This frame carries every other part of a palm-sized quadcopter. Datum: centre of its underside, z up, front toward −y, in mm.

- Motors: four 8.5 × 20 steel cans upright at (±32, ±32), lower rims at z = 1, leads leaving below. Owners change them by hand. Each pulls up 0.35 N and twists 4 mN m at stall.
- Circuit board: 20 × 33.5 × 1, centred at (0, −2.25), underside at z = 3.8, on 3 mm foam strips, 8 × 3, at y = −17.25 and 12.75. Side notches at y = 0 are 1.2 deep, 3 long. USB forces must be caught after 0.3 of movement.
- USB grip: 10.6 × 8.5, from the rear, axis at z = 6.2.
- M3 screws at (±15, 0) hold posts above and a landing foot below.
- Two 1.5 mm battery leads need a 2.5 mm cable tie near (−8.5, 20).
- Landing load 6 N, from the foot's two walls at x = ±10.9, y = −18 to 19; air to 40 °C; 250 a year.

Motors that come out by hand suggest a spring fit. A closed ring printed at 8.25 mm would stretch 3% round the can, so each cup is a C of 230 degrees, drawn at 8.45 mm, that bends open. PETG takes that bending better than a brittle plastic. Ledges 1 mm high stop the rim at the C's ends and leave its back free.

Four bows, 3.4 × 3 mm, run into the cups. Thrust 20 mm from the bay stresses them to about 1.7 MPa, which leaves reserve for crashes. Printed flat, they bend along the layers.

The board lies over a bay 22 mm wide with a 0.8 mm floor; two windows save about 0.3 g. Lugs stand in its notches, and keepers lean over its rear edge at 45 degrees, which prints without support. Between them the sill drops 1.4 mm over a width of 11.6 mm for the USB grip. One keeper runs on as a saddle with a 3.5 × 2 mm slot for the tie.

The model, in CadQuery:

```python
"""Frame."""

import math
import cadquery as cq

MOTOR_XY = 32  # the shafts stand on a 64 mm square
ROTORS = {
    "front left": (1, -1, -1, 93, 20),
    "front right": (-1, -1, 1, 69, 90),
    "rear right": (-1, 1, -1, 150, 86),
    "rear left": (1, 1, 1, 137, 60),
}
ROD_W, ROD_H = 3.4, 3
ROD_ROUND = 1.2
BED_CHAMFER = 0.4
WAIST = 22  # from the centre to the middle of a bow
RING_R = 5.75  # a bow's centre line meets the cup at this radius
BOW_R = (MOTOR_XY**2 + (MOTOR_XY - WAIST) ** 2 - RING_R**2) / (2 * (MOTOR_XY - WAIST + RING_R))
BOW_ANGLE = math.asin(MOTOR_XY / (BOW_R + RING_R))
CUP_BORE = 8.45  # the 8.5 mm can springs the C open
CUP_H = 9.6
CUP_FOOT_R, CUP_BELLY_R, CUP_RIM_R = 7.1, 7.6, 5.5
CUP_BELLY_Z = 2
CUP_WRAP = 230
CUP_LEAD_IN = 0.5
LEDGE_H, LEDGE_R = 1, 3.2  # the can's rim stops here
LEDGE_GAP = 140  # the C's back bends, and is kept free: a ledge stands at each of its ends
BAY_W, BAY_L = 22, 39
BAY_WALL = 2.3
BAY_CORNER = 0.8
ARM_BLEND = 5
FLOOR = 0.8
POST_X = 15
EAR_R = 3.4
EAR_BLEND = 8
SCREW_HOLE = 3.4  # clearance for M3
USB_RELIEF_W, USB_RELIEF_H = 11.6, 1.4  # room for the largest grip that Micro-B allows, 10.6 x 8.5
WINDOW_W, WINDOW_R = 16, 1.5
FLOOR_WINDOWS = [(-8.5, 8), (3, 10)]  # y, length
FC_PLAY = 0.3  # the controller floats on its foam by so much before the lugs and keepers take a plug's push, pull and lift
LUG_W, LUG_L, LUG_H, LUG_LEAD_IN = 2.5, 2.4, 5.2, 0.4  # beside each post, in a notch of the controller
KEEPER_X, KEEPER_W, KEEPER_L = 8.5, 3.2, 3.6  # behind the controller's rear corners
KEEPER_LIP, KEEPER_H = 1.2, 6.4  # the lip leans 45 degrees over the board's edge
SADDLE_L, SADDLE_H, SADDLE_BAR = 9, 8.4, 1.8  # the right keeper runs on as a saddle for the cell's leads
TIE_SLOT = (3.5, 2)  # for a 2.5 mm cable tie
CAN_D = 8.5
FC_W, FC_L, FC_T = 20, 33.5, 1
FC_Y = -2.25
FC_REAR = FC_Y + FC_L / 2
FC_NOTCH = 1.2
FOAM_T = 3
FC_Z = FLOOR + FOAM_T
ON_BED = (True, True, False)
KEEPER_Y = FC_REAR + FC_PLAY
TIE_AT = cq.Vector(-KEEPER_X, KEEPER_Y + KEEPER_L + TIE_SLOT[0] / 2, SADDLE_H)


def bow(turn):
    """One bow; at turn 0 it is the front one."""
    s, c = math.sin(BOW_ANGLE), math.cos(BOW_ANGLE)
    outer, inner = BOW_R + ROD_W / 2, BOW_R - ROD_W / 2
    tip_x, tip_y = BOW_R * s + ROD_W / 2 * c, BOW_R * c - ROD_W / 2 * s
    return (
        cq.Workplane("XY", origin=(0, -WAIST - BOW_R, 0))
        .moveTo(-outer * s, outer * c)
        .threePointArc((0, outer), (outer * s, outer * c))
        .threePointArc((tip_x, tip_y), (inner * s, inner * c))
        .threePointArc((0, inner), (-inner * s, inner * c))
        .threePointArc((-tip_x, tip_y), (-outer * s, outer * c))
        .close()
        .extrude(ROD_H)
        .rotate((0, 0, 0), (0, 0, 1), turn)
    )


def belly_middle(r, z):
    """Middle of the arc that leaves the belly upright and ends at r, z."""
    dr, dz = CUP_BELLY_R - r, z - CUP_BELLY_Z
    radius = (dr**2 + dz**2) / (2 * dr)
    half = math.atan2(dz, radius - dr) / 2
    return CUP_BELLY_R - radius + radius * math.cos(half), CUP_BELLY_Z + radius * math.sin(half)


def motor_cup():
    """A bulb that opens toward -x."""
    bore = CUP_BORE / 2
    cup = (
        cq.Workplane("XZ")
        .moveTo(CUP_RIM_R, CUP_H)
        .lineTo(bore + CUP_LEAD_IN, CUP_H)
        .lineTo(bore, CUP_H - CUP_LEAD_IN)
        .lineTo(bore, LEDGE_H)
        .lineTo(LEDGE_R, LEDGE_H)
        .lineTo(LEDGE_R, 0)
        .lineTo(CUP_FOOT_R, 0)
        .threePointArc(belly_middle(CUP_FOOT_R, 0), (CUP_BELLY_R, CUP_BELLY_Z))
        .threePointArc(belly_middle(CUP_RIM_R, CUP_H), (CUP_RIM_R, CUP_H))
        .close()
        .revolve(CUP_WRAP, (0, 0, 0), (0, 1, 0))
        .rotate((0, 0, 0), (0, 0, 1), -CUP_WRAP / 2)
    )
    gap = (
        cq.Workplane("XZ")
        .rect(bore, LEDGE_H, centered=False)
        .revolve(LEDGE_GAP, (0, 0, 0), (0, 1, 0))
        .rotate((0, 0, 0), (0, 0, 1), -LEDGE_GAP / 2)
    )
    return cup.cut(gap)


def board_lug():
    return cq.Workplane("XY").box(LUG_W, LUG_L, LUG_H, centered=ON_BED).faces(">Z").edges().chamfer(LUG_LEAD_IN)


def keeper_outline(length, height):
    """y and z of a block behind the controller, whose lip leans over the board's rear edge."""
    top, tip, back = FC_Z + FC_T, KEEPER_Y - KEEPER_LIP, KEEPER_Y + length
    ramp = [(KEEPER_Y + height - KEEPER_H, height)] if height > KEEPER_H else []
    return [(KEEPER_Y, FLOOR), (back, FLOOR), (back, height), *ramp, (tip, KEEPER_H), (tip, top + KEEPER_LIP), (KEEPER_Y, top)]


corners = [(sx * MOTOR_XY, sy * MOTOR_XY) for sx, sy, *_ in ROTORS.values()]
posts = [(POST_X, 0), (-POST_X, 0)]
side = BAY_W / 2 + BAY_WALL
cup, lug = motor_cup(), board_lug()

frame = (
    cq.Workplane("XY")
    .box(2 * side, 2 * MOTOR_XY, ROD_H, centered=ON_BED)
    .cut(cq.Workplane("XY").pushPoints([(0, WAIST + BOW_R), (0, -WAIST - BOW_R)]).circle(BOW_R).extrude(ROD_H))
    .union(bow(0))
    .union(bow(180))
    .union(cq.Workplane("XY").pushPoints(posts).circle(EAR_R).extrude(ROD_H))
)
frame = (
    frame.edges("|Z")
    .filter(lambda e: abs(abs(e.Center().x) - side) < 0.01 and abs(e.Center().y) > BAY_L / 2)
    .fillet(ARM_BLEND)
)
frame = (
    frame.edges("|Z")
    .filter(lambda e: abs(abs(e.Center().x) - side) < 0.01 and abs(e.Center().y) < EAR_R)
    .fillet(EAR_BLEND)
)
frame = frame.union(bow(90)).union(bow(270))
frame = frame.faces(">Z").edges().fillet(ROD_ROUND)
frame = frame.faces("<Z").edges().chamfer(BED_CHAMFER)

frame = frame.cut(cq.Workplane("XY").pushPoints(corners).circle(CAN_D / 2 + 0.1).extrude(CUP_H, both=True))
for x, y in corners:
    frame = frame.union(cup.rotate((0, 0, 0), (0, 0, 1), math.degrees(math.atan2(y, x))).translate((x, y, 0)))

# controller bay, its floor windows, the sill behind the board and the USB plug's way over it
frame = frame.cut(
    cq.Workplane("XY")
    .box(BAY_W, BAY_L, ROD_H, centered=ON_BED)
    .edges("|Z")
    .fillet(BAY_CORNER)
    .translate((0, 0, FLOOR))
)
for y, length in FLOOR_WINDOWS:
    frame = frame.cut(
        cq.Workplane("XY")
        .box(WINDOW_W, length, FLOOR, centered=ON_BED)
        .edges("|Z")
        .fillet(WINDOW_R)
        .translate((0, y, 0))
    )
frame = frame.union(
    cq.Workplane("XY", origin=(0, KEEPER_Y, 0)).box(BAY_W, BAY_L / 2 - KEEPER_Y, ROD_H, centered=(True, False, False))
)
frame = frame.cut(
    cq.Workplane("XY", origin=(0, KEEPER_Y, ROD_H - USB_RELIEF_H))
    .box(USB_RELIEF_W, WAIST + ROD_W - KEEPER_Y, ROD_H, centered=(True, False, False))
)

# lugs and keepers round the controller, and the saddle with its slot for the cable tie
lug_x = FC_W / 2 - FC_NOTCH + FC_PLAY + LUG_W / 2
frame = frame.union(lug.translate((lug_x, 0, 0))).union(lug.translate((-lug_x, 0, 0)))
for sx, length, height in ((1, KEEPER_L, KEEPER_H), (-1, SADDLE_L, SADDLE_H)):
    frame = frame.union(
        cq.Workplane("YZ", origin=(sx * KEEPER_X, 0, 0))
        .polyline(keeper_outline(length, height))
        .close()
        .extrude(KEEPER_W / 2, both=True)
    )
frame = frame.cut(
    cq.Workplane("XY")
    .box(KEEPER_W, *TIE_SLOT)
    .translate(TIE_AT - cq.Vector(0, 0, SADDLE_BAR + TIE_SLOT[1] / 2))
)
frame = frame.cut(cq.Workplane("XY").pushPoints(posts).circle(SCREW_HOLE / 2).extrude(ROD_H))

result = frame
```
